Inside a robot's forearm a sliding motor plate has to be drawn back by an M4 screw to tighten a belt. This piece is what the screw's head pulls against.

The plate is 8 thick and slides on the same level faces that your piece stands on. Its rear edge, which moves by ±2, is the datum, together with its centreline. The edge has an M4 thread on the centreline, 4 above the faces. Two M4 threads in the faces lie 16 behind the edge, 23 to either side. The faces reach from 15 to 34 out on each side, with a gap between them, and end 25 behind the edge. A cover passes 38 above.

Allow for a pull of 300 N. The forearm moves constantly, so nothing may work loose. Closed in, dry. Yearly quantity: 300.

Three holes in a short beam is all this needs, so it is sawn from 12 mm square C45 bar and drilled in a jig. At 58 mm long it stands on both faces and bridges the gap between them.

The pull acts midway between two screws 46 mm apart: 300×46/4 = 3,450 Nmm. At the middle hole the section modulus is (12−4.5)×12²/6 = 180 mm³, so the stress is 19 MPa. The bar is much stronger than that; its size comes from the holes and from a firm seat.

The two upright holes are 4.5 mm, 23 mm from the middle. The cross hole, also 4.5 mm, lies 4 mm above the seat, in line with the thread in the plate's edge, so the pull doesn't tilt the plate. The block's front is 10 mm behind the edge, well clear of the 2 mm of travel. It is tumbled and blackened.

CAD program (CadQuery, mm):

```python
"""Tension block. The origin lies on the faces and on the centreline, 16 behind the plate's edge at mid-travel; x points toward the plate, z away from the faces."""

import cadquery as cq

CLEAR = {3: 3.4, 4: 4.5, 5: 5.5, 6: 6.6, 8: 9, 10: 11}

J5_PLATE_T = 8
BLOCK = (12, 58, 12)
BLOCK_SCREWS = [(0, -23), (0, 23)]

result = (
    cq.Workplane("XY")
    .box(*BLOCK, centered=(True, True, False))
    .faces(">Z")
    .workplane(origin=(0, 0, 0))
    .pushPoints(BLOCK_SCREWS)
    .hole(CLEAR[4])
    .faces(">X")
    .workplane(origin=(0, 0, J5_PLATE_T / 2))
    .hole(CLEAR[4])
)
```
